Each toy walker has four legs at its corners that rock through 56°; 80,000 are needed a year. With the fixed 3 mm axle as datum, an M3 screw 13.2 mm above it clamps a 12 mm washer on the inner face and takes a link's push of up to 62 N, while the foot, 27.5 mm below, feels 30 N when the leg is forced. A soft boot with a socket 16.8 mm wide, 2.8 mm thick and 14 mm deep has its mouth 9 mm below the axle and must stay on by itself; along the axle the leg has 3.4 mm between a sleeve and a collar.

One shape serves all four corners if it is symmetrical about its upright line, so a single mould makes the whole 80,000. The leg is a flat ABS moulding, 3 mm thick, which leaves 0.4 mm of play on the axle.

It is 21 mm wide, and its round top is centred on the screw hole, so the washer lies fully on plastic. Both holes are 3.2 mm.

The tongue is 17 mm wide, 0.2 mm over the boot's socket both in width and in thickness. Barbs 0.4 mm high on its edges bite into the boot. A 6 mm gap splits it into two prongs of 5.5 × 3 mm. The fork begins 17 mm above the sole, so if each prong bends alone it carries 30 × 17/2 = 255 N mm, about 17 MPa. ABS bears that.

CAD program (CadQuery, mm):

```python
"""End leg."""

import cadquery as cq

ROCKER = 13.2
ROD_HOLE = 3.2
EDGE_BREAK = 0.3
LEG_W, LEG_T, LEG_ROUND = 21, 3, 0.4
SHOULDER = 8.2
TONGUE_W, TONGUE_GAP, FORK_DROP = 17, 6, 10.5
END_BOOT_DROP = 9
SOCKET_DEPTH, BARB_DEPTH, BARB_H, BARB_L = 14, 7, 0.4, 3


def turned(profile):
    """A solid of revolution from (radius, z) corners."""
    return cq.Workplane("XZ").polyline(profile).close().revolve(360, (0, 0, 0), (0, 1, 0))


def bore(at, d, z0, z1):
    """A hole from z0 up to z1, with a lead-in at z0."""
    profile = [(0, z0), (d / 2 + EDGE_BREAK, z0), (d / 2, z0 + EDGE_BREAK), (d / 2, z1), (0, z1)]
    return turned(profile).translate((*at, 0))


def leg_blank(top, boot_drop):
    """Pivot at the origin, round top about y = top, forked tongue with barbs that bite into the boot."""
    side, edge, gap = LEG_W / 2, TONGUE_W / 2, TONGUE_GAP / 2
    tip = -boot_drop - SOCKET_DEPTH
    leg = (
        cq.Workplane("XY")
        .moveTo(-side, top)
        .threePointArc((0, top + side), (side, top))
        .lineTo(side, -SHOULDER)
        .lineTo(edge, -SHOULDER)
        .lineTo(edge, tip)
        .lineTo(gap, tip)
        .lineTo(gap, -FORK_DROP)
        .lineTo(-gap, -FORK_DROP)
        .lineTo(-gap, tip)
        .lineTo(-edge, tip)
        .lineTo(-edge, -SHOULDER)
        .lineTo(-side, -SHOULDER)
        .close()
        .extrude(LEG_T)
        .edges("|Z")
        .edges("<Y")
        .fillet(1.5)
        .faces(">Z")
        .edges()
        .fillet(LEG_ROUND)
    )
    barb_y = -boot_drop - BARB_DEPTH
    barb = (
        cq.Workplane("XY")
        .polyline([(edge, barb_y), (edge, barb_y - BARB_L), (edge + BARB_H, barb_y)])
        .close()
        .extrude(LEG_T - LEG_ROUND)
    )
    return leg.union(barb).union(barb.mirror("YZ"))


def end_leg_holes():
    return [bore((0, y), ROD_HOLE, 0, LEG_T) for y in (0, ROCKER)]


leg = leg_blank(ROCKER, END_BOOT_DROP)
for hole in end_leg_holes():
    leg = leg.cut(hole)

result = leg
```
